- Shields the head of a bolt that holds a thin side panel on a mower, low down where stumps and stones scrape past.
- The panel is 1.52 mm sheet with a 6.6 mm hole. Behind it lies a 4.76 mm plate with an M6 nut welded to its back.
- The bolt is an M6 x 16 flange bolt: 10 mm hexagon, 14.2 mm flange, head 6.6 mm high. This part sits between head and panel.
- A socket must reach the head from outside.
- The mower's track runs 25 mm outside the panel.
- Mud and hosing down.
- Two per machine, 1,000 a year.

A bolt head is safe if something harder to shift stands round it and higher than it. This is a solid ring with a floor, turned from S235 bar in one set-up: faced, drilled, counterbored and parted off.

The recess is 26 mm wide and 9 mm deep, so the 6.6 mm head lies 2.4 mm below the rim. Nearly 6 mm is free round the flange for a socket. The wall is 7.6 mm thick and takes the scrapes.

The floor is 3 mm. With panel and plate the bolt grips 9.3 mm, which leaves 6.7 mm of its 16 mm for the nut. At 12 mm in total, the cup stays 13 mm clear of the track. Its 41.275 mm outside spreads the clamping force over the thin panel.

The part in FreeCAD (millimetres):

```python
"""Cheek cup."""

import FreeCAD as App
import Part
from FreeCAD import Vector

CLEAR = {3: 3.4, 5: 5.5, 6: 6.6, 8: 9, 10: 11, 12: 13, 20: 20.5}  # clearance holes
CUP = (41.275, 12)
CUP_RECESS = (26, 9)


def make_cheek_cup():
    cup = Part.makeCylinder(CUP[0] / 2, CUP[1])
    hole = Part.makeCylinder(CLEAR[6] / 2, CUP[1] + 2, Vector(0, 0, -1))
    recess = Part.makeCylinder(
        CUP_RECESS[0] / 2, CUP_RECESS[1] + 1, Vector(0, 0, CUP[1] - CUP_RECESS[1])
    )
    return cup.cut(recess).cut(hole)


result = make_cheek_cup()
Part.show(result)
```
